An operator's touch screen and buzzer sit in a stainless box hung under the top rail of a machine guard. The box is open at the back, toward the moulding bay, and we need its cover.

Inside, the opening is 223 mm wide and 147 mm high. Roof and floor of the box each have two 3.4 mm holes, 70 mm either side of the middle and 10 mm in from the rear edge. A short angled key reaches both from outside. The wiring leaves through the floor of the box, so nothing passes through the cover and nothing hangs on it.

It sees warm air and the odd splash of polyamide that must be scraped off. Electricians take it off a few times a year. 60 a year.

Nothing hangs on this cover, so stiffness and a clean back matter most. A channel folded from 1.5 mm 304 sheet gives both. The plain face can be scraped without harming a coating, and the two 16 mm flanges stiffen it along its length.

The flanges slide inside the box's roof and floor, 146.5 mm over their outer faces, with the cover's face flush at the rear edge. That leaves 0.25 mm at roof and floor. A cover of the opening's full 147 mm has no play, and jams if its fold comes out slightly wide. The length is 220 mm, which leaves 1.5 mm at each end where there is no flange.

The box's holes are plain, so the threads belong in the cover. Each flange has two 4.2 mm holes for M3 clinch nuts, 70 mm either side of the middle and 10 mm from the face. The electrician then handles only four short screws and no loose nuts. Blank and holes are laser-cut, and the nut holes are drilled to size.

The part in build123d (millimetres):

```python
"""Screen lid."""

import math
from functools import cache
from build123d import *

SIDES = (-1, 1)
CUT = Mode.SUBTRACT
CLINCH_HOLE = 4.2  # M3 clinch nuts
SKIN = 1.5
SCREEN_BOX = (226, 150, 105)
SCREEN_LID_X = 70


def rods(d, spots, way, length, mode=Mode.ADD):
    with Locations(*[Plane(at, z_dir=way).location for at in spots]):
        Cylinder(d / 2, length, align=(Align.CENTER, Align.CENTER, Align.MIN), mode=mode)


def holes(d, spots, way, depth):
    rods(d, spots, way, depth, CUT)


def outline(points):
    """A sketch through corners (u, v), or (u, v, radius)."""
    with BuildSketch() as shape:
        Polygon(*[p[:2] for p in points], align=None)
        for radius in {p[2] for p in points if len(p) > 2 and p[2] > 0}:
            corners = [p[:2] for p in points if p[2:] == (radius,)]
            fillet([v for v in shape.vertices() if any(math.dist((v.X, v.Y), c) < 1e-6 for c in corners)], radius)
    return shape.sketch


def prism(points, start, end, plane=Plane.XY, mode=Mode.ADD):
    """Extrudes an outline from start to end along the plane's normal."""
    extrude(plane.offset(start) * outline(points), end - start, plane.z_dir, mode=mode)


def turns(line):
    """For each corner of an open line: 1 if it turns left, -1 if right, 0 at the ends."""
    cross = [(b[0] - a[0]) * (c[1] - b[1]) - (b[1] - a[1]) * (c[0] - b[0]) for a, b, c in zip(line, line[1:], line[2:])]
    return [0, *[1 if v > 0 else -1 for v in cross], 0]


def beside(line, t):
    """The open line that runs t to the left of this one, with its blend radii."""
    normals = [Vector(a[1] - b[1], b[0] - a[0]).normalized() for a, b in zip(line, line[1:])]
    shifts = [(m + n) * (t / (1 + m.dot(n))) for m, n in zip([normals[0], *normals], [*normals, normals[-1]])]
    return [(p[0] + s.X, p[1] + s.Y, p[2] - t * way if way else 0) for p, s, way in zip(line, shifts, turns(line))]


def folded(line, t):
    """The section of a sheet that lies to the left of a line, bent at an inner radius of t."""
    face = [(*p, {0: 0, 1: 2 * t, -1: t}[way]) for p, way in zip(line, turns(line))]
    return face + beside(face, t)[::-1]


def channel(w, depth, t):
    return folded([(-w / 2, depth), (-w / 2, 0), (w / 2, 0), (w / 2, depth)], t)


LID_FLANGE, LID_SCREW_IN = 16, 10  # the flanges' depth, and the nut holes' distance from the outer face
LID_PLAY = 0.25  # at the box's roof and at its floor


def back_lid(box, screw_x, sides=SIDES):
    """Slides into a box from the back; its outer face is at z = 0."""
    prism(channel(box[1] - 2 * SKIN - 2 * LID_PLAY, LID_FLANGE, SKIN), -box[0] / 2 + 2 * SKIN, box[0] / 2 - 2 * SKIN, Plane.YZ)
    for s in sides:
        holes(CLINCH_HOLE, [(x, 0, LID_SCREW_IN) for x in screw_x], (0, s, 0), box[1] / 2)


@cache
def make_screen_lid():
    with BuildPart() as part:
        back_lid(SCREEN_BOX, (-SCREEN_LID_X, SCREEN_LID_X))
    return part.part


result = make_screen_lid()
```
